In a spindle's tool clamp, a nut on the drawbar squeezes a stack of disc springs. It also has to tell two switches where the bar is.

Heights from the top of the springs, tool clamped.

- Bar: M16 x 2, ending at 30. A piston strikes its top, so leave that proud.
- The springs are 31.5 outside and 16.3 inside, with the inner edge of the top disc upward, and lie in a 32 bore in the shaft. The shaft's end is at 9.5, 42 in outside diameter.
- The nut goes down 6 at each release, against 11.2 kN. More than 6.5 would overwork the springs, so it must stop there, even under the full 15 kN.
- Two inductive switches with 2 mm range have their faces 24 from the axis, centred at 18 and 12.
- A fixed housing with a 52 bore surrounds it all.
- It turns at 3,000 rpm and needs a grip for a spanner from above.
- 24 a year.

One collar can be both the stop and the switch target. It is 46 in diameter, from 16 to 20. Its underside stands 6.5 above the shaft's end, so a normal 6 stroke leaves 0.5 free and anything further is stopped.

The switches see its rim at 1 mm, while the 42 shaft end lies 3 mm off, beyond their range. The collar is centred at 18 when clamped and at 12 when released.

Below it the nut is 31 in diameter, which enters the 32 bore. Its flat face ends at 30, short of the discs' rim, but the top disc bears on it with its inner edge, at 16.3. The thread's mouth may therefore be countersunk to 16 and no wider. If 15 kN ever reaches the collar, it shears at 15,000 / (π x 31 x 4) = 38 MPa.

The nut is 28 long, leaving the bar 2 proud for the piston. Two flats, 27 across, take a spanner above the collar. It is turned and tapped from C45, with the flats milled afterwards, and blackened.

Nothing in its shape locks the nut on the bar, and each turn that it works loose lets the springs out by 2 and weakens their grip on a spinning tool. The M16 thread is therefore put together with medium-strength threadlocker, after both threads have been cleaned of oil. The nut is brought to its height before the threadlocker sets, and a spanner can still free it when the springs are changed.

CAD program (FreeCAD, mm):

```python
"""Drawbar nut. Its collar meets the end of the shaft before the discs are overworked, and stands proud of it for the two switches."""

import FreeCAD as App
import Part
from FreeCAD import Vector

DRAWBAR_D = 16
DRAW_NUT, DRAW_COLLAR, DRAW_COLLAR_D = (31, 28, 27), (16, 20), 46  # diameter, length, across its flats; where its collar begins and ends
HANDS = (-1, 1)


def brick(x, y, z):
    """A block between two values on each axis."""
    return Part.makeBox(max(x) - min(x), max(y) - min(y), max(z) - min(z), Vector(min(x), min(y), min(z)))


def about(size):
    return -size / 2, size / 2


def turned(*corners):
    """Revolves corners given as (diameter, z) about z."""
    points = [Vector(0, d / 2, z) for d, z in corners]
    profile = Part.Face(Part.makePolygon(points + points[:1]))
    return profile.revolve(Vector(0, 0, 0), Vector(0, 0, 1), 360)


(d, length, flats), (low, high) = DRAW_NUT, DRAW_COLLAR
# its thread is put together with medium-strength threadlocker
nut = turned((DRAWBAR_D, 0), (d - 1, 0), (d, 0.5), (d, low), (DRAW_COLLAR_D, low), (DRAW_COLLAR_D, high), (d, high), (d, length - 1), (d - 2, length), (DRAWBAR_D, length))
for s in HANDS:
    nut = nut.cut(brick(about(d), (s * flats / 2, s * d), (high, length)))

result = nut.removeSplitter()
Part.show(result)
```
